Design the upper skin of a drone's port inner wing. Datum: aircraft midline, x forward, y to port, z up; sizes in mm.

- Straight wing, inside surface: leading edge through x 180, y 495, swept 30 degrees; trailing edge through x -205, swept 26.2 degrees; chord plane z 490. Section 11% thick (NACA four-digit), on the mean line 0.13u(1-u)(1-u-0.8u²).
- Inboard of y 460 it fairs into the fuselage skin, which it meets at y 240 between x 350 and -130.
- It rests on 3 mm ribs centred at y 241.5, 365, 486.5 and 503.5, and meets the lower skin at z 490.
- Outboard it ends at a removable panel, on a line through x 9, y 595, turned 29 degrees from fore-and-aft toward port. It rests there on a 10 mm rib, just inboard of that line.
- A 14 mm screw boss comes through at x -56, y 537.
- Air load: about 1 kPa outward. Rain and sun.
- 40 a year.

Forty a year of a large, shallow, doubly curved shell suits thermoforming in ABS: one simple tool, then routed edges. Both long edges lie on the parting at z 490, so the sheet lifts straight off.

The wall is 1 mm. Between ribs the free width is about 120 mm, and 1 kPa gives 0.001 x 120² / (2 x 1²) = 7 MPa in bending, far below what ABS bears. The ribs carry the shape, so the skin needs no stiffeners of its own.

Leading and trailing edges are left blunt, which gives the two halves a rim to meet on. At the fuselage the edge is a plain butt, 0.14 mm clear of y 240, over the rib. At the panel it stops 0.25 mm short of the seam's middle, so that the panel can be drawn on without rubbing paint.

The only opening is a 15 mm hole, which leaves 0.5 mm round the screw boss. The skin needs that play to drop over the boss, but rain would run into the wing through an open ring. So the ring is filled flush with thickened epoxy, which doesn't run through, when the skin is bonded on.

CAD program (CadQuery, mm):

```python
"""Port upper inner skin."""

import math
import cadquery as cq

X, Z = cq.Vector(1, 0, 0), cq.Vector(0, 0, 1)
SIDES = (1, -1)
SKIN = 1
LAND = 0.4  # half of the blunt edge inside each leading and trailing edge
SPLIT = 0.05  # from the parting to each half's rim
SEAM_GAP = 0.25  # from a seam's middle to the piece on each side
AXIS_Z = 387
DOME_X, TAIL_X, TAIL_RIM = 573, -816, 4  # the tail's rounded edge is a ring of its own
HULL = [(-900, 42), (TAIL_X - TAIL_RIM, 58), (-600, 104), (-400, 140), (-120, 174), (200, 189), (414, 181), (496, 170), (DOME_X, 151), (610, 137)]  # x, radius
WING_Z = 490
LE_X, TE_X, LE_SWEEP, TE_SWEEP = 180, -205, 30, 26.2
THICK, CAMBER, REFLEX = 0.11, 0.13, 0.8  # the mean line turns up at the trailing edge: Cm0 = +0.04
STATIONS = [(1 - math.cos(math.pi * k / 20)) / 2 for k in range(21)]
KNOTS = [*range(20), 19.7]  # of the splines through the stations; the last step is short, so that they run out straight
ROOT_X, ROOT_ANGLE, ROOT_END = (585, -290), (63.5, -33), 460  # the root blend's foot on the fuselage, and the y at which it has become the wing
ROOT_RUN, ROOT_DROP = (-173, 123), (43, 91)  # how far it follows the fuselage: front and rear, above and below
ROOT_CORNER, ROOT_FULL, ROOT_STRAIGHT = ((98, 148), (-154, 143)), (32, 30), (165, 216)
PARTING_X = (-280, -140, 380, DOME_X)  # the parting climbs from the fuselage's axis to the wing, and comes down again
SPAR_APEX, SPAR_Z, SPAR_SWEEP = 339, 497, 29
SEAM_S = 680  # along the spar, from its apex to the panel seam
ROOT_RIB_Y, ROOT_BUTT = 240, 0.14  # fuselage and inner wing skins are butted here, each on its rib
LOCK_X = -85
LOCK_Y = -19
BOOM_Y = 495
SPAR = cq.Plane(
    origin=(SPAR_APEX, 0, SPAR_Z),
    xDir=(math.cos(math.radians(SPAR_SWEEP)), math.sin(math.radians(SPAR_SWEEP)), 0),
    normal=(0, 0, 1),
)  # y runs out along the port spar


def tan(degrees):
    return math.tan(math.radians(degrees))


def mix(a, b, t):
    return a + (b - a) * t


def ease(x, a, b):
    t = min(max((x - a) / (b - a), 0), 1)
    return t * t * (3 - 2 * t)


def profile(u, side, thick=THICK, camber=CAMBER):
    """Height of the upper (1) or lower (-1) surface at the fraction u of the chord: NACA four-digit thickness on a reflexed mean line."""
    return side * 5 * thick * (0.2969 * u ** 0.5 - 0.126 * u - 0.3516 * u ** 2 + 0.2843 * u ** 3 - 0.1036 * u ** 4) + camber * u * (1 - u) * (1 - u - REFLEX * u ** 2)


def foil(rows, wall):
    """A loft through rows (upper points, lower points), each from the leading to the trailing edge, grown outward by wall."""
    sections = []
    for k, halves in enumerate(rows):
        before, after, curves = rows[max(k - 1, 0)], rows[min(k + 1, len(rows) - 1)], []
        for side, points, inner, outer in zip(SIDES, halves, before, after):
            grown = []
            for i, point in enumerate(points):
                span = outer[i] - inner[i]
                if 0 < i < len(points) - 1:
                    normal = span.cross(points[i + 1] - points[i - 1]).normalized() * side
                else:
                    ahead = span.cross(Z)
                    normal = ahead.normalized() * (-1 if i else 1) + Z * (side * (span.Length / ahead.Length) ** 2)
                grown.append(point + normal * wall + Z * (side * LAND))
            curves.append(cq.Edge.makeSpline(grown, parameters=KNOTS))
        sections.append(curves)
    wires = [
        cq.Wire.assembleEdges([
            a,
            cq.Edge.makeLine(a.endPoint(), b.endPoint()),
            b,
            cq.Edge.makeLine(b.startPoint(), a.startPoint()),
        ])
        for a, b in sections
    ]
    sides = [face for face in cq.Solid.makeLoft(wires).Faces() if face.geomType() != "PLANE"]
    caps = [cq.Face.makeRuledSurface(*sections[k]) for k in (0, -1)]
    return cq.Solid.makeSolid(cq.Shell.makeShell([*sides, *caps])).fix()


def wing_edges(y):
    return LE_X - (y - BOOM_Y) * tan(LE_SWEEP), TE_X - (y - BOOM_Y) * tan(TE_SWEEP)


def wing_point(u, side, y):
    front, rear = wing_edges(y)
    return cq.Vector(mix(front, rear, u), y, WING_Z + (front - rear) * profile(u, side))


def wing_row(y):
    return [[wing_point(u, side, y) for u in STATIONS] for side in SIDES]


def hull_line(depth):
    line = cq.Edge.makeSpline([cq.Vector(x, radius, 0) for x, radius in HULL], parameters=[x for x, radius in HULL])
    return [line.positionAt(k / 300) + line.tangentAt(k / 300).cross(Z) * depth for k in range(301)]


HULL_POINTS = hull_line(SKIN)


def hull_radius(x):
    k = next(i for i, p in enumerate(HULL_POINTS) if p.x > x)
    a, b = HULL_POINTS[k - 1], HULL_POINTS[k]
    return mix(a.y, b.y, (x - a.x) / (b.x - a.x))


def parting_z(x, y=0):
    return WING_Z if abs(y) > ROOT_RIB_Y and x < 0 else mix(AXIS_Z, WING_Z, ease(x, *PARTING_X[:2]) - ease(x, *PARTING_X[2:]))


def root_line(u, half):
    """One line of the root blend, at the fraction u of the chord: it leaves the fuselage at a tangent and runs into the wing."""
    side, full = SIDES[half], 2 * math.sqrt(u * (1 - u))
    x, angle = mix(*ROOT_X, u), math.radians(ROOT_ANGLE[half] * full)
    out = cq.Vector(0, math.cos(angle), math.sin(angle))
    around = cq.Vector(0, -math.sin(angle), math.cos(angle))
    foot = cq.Vector(x, 0, AXIS_Z) + out * (hull_radius(x) - 1.5)
    run, drop = mix(*ROOT_RUN, u), -side * ROOT_DROP[half] * full
    rise = run * (hull_radius(x + 5) - hull_radius(x - 5)) / 10 + 0.1 * math.hypot(run, drop)
    ahead, y = (mix(a, b, u) for a, b in zip(*ROOT_CORNER))
    corner = wing_point(u, side, y + ROOT_FULL[half] * full ** 2) + X * ahead
    straight = [wing_point(u, side, mix(mix(*ROOT_STRAIGHT, u), ROOT_END, t)) for t in (0, 0.5, 1)]
    return cq.Edge.makeBezier([foot, foot + X * run + around * drop + out * rise, corner, *straight])


def wing_root(depth):
    """The inner wing with its blend. Both its edges lie on the parting, so that each skin lifts off its tool."""
    lines, rows = [[root_line(u, half) for u in STATIONS] for half in (0, 1)], []
    for k in range(21):
        halves = [[line.positionAt(k / 20, mode="parameter") for line in half] for half in lines]
        front, rear = (parting_z(p.x, p.y) - p.z for p in (halves[0][0], halves[0][-1]))
        rows.append([
            [p + Z * (front * (1 - u) ** fade + rear * u ** 3) for p, u in zip(half, STATIONS)]
            for half, fade in zip(halves, (5, 3))
        ])
    return foil(rows + [wing_row(ROOT_END + y) for y in (35, 75, 120, 170, 225)], SKIN - depth)


def inner_wing_opening():
    """The seat of the panel's screw."""
    lock = SPAR.toWorldCoords((LOCK_X, SEAM_S + LOCK_Y))
    # 0.5 round the boss, filled with thickened epoxy at bonding to keep rain out
    return cq.Workplane("XY").center(lock.x, lock.y).circle(7.5).extrude(700)


def seam_y(x):
    """The skin's outer end, along the panel seam."""
    end = SPAR.toWorldCoords((0, SEAM_S - SEAM_GAP))
    return end.y + (x - end.x) * tan(SPAR_SWEEP)


# from the root rib to the panel seam, above the parting
extent = (
    cq.Workplane("XY", origin=(0, 0, WING_Z + SPLIT))
    .polyline([
        (-600, ROOT_RIB_Y + ROOT_BUTT),
        (600, ROOT_RIB_Y + ROOT_BUTT),
        (600, seam_y(600)),
        (-600, seam_y(-600)),
    ])
    .close()
    .extrude(50 - SPLIT)
)

result = (
    cq.Workplane(obj=wing_root(0))
    .intersect(extent)
    .cut(cq.Workplane(obj=wing_root(SKIN)))
    .cut(inner_wing_opening())
)
```
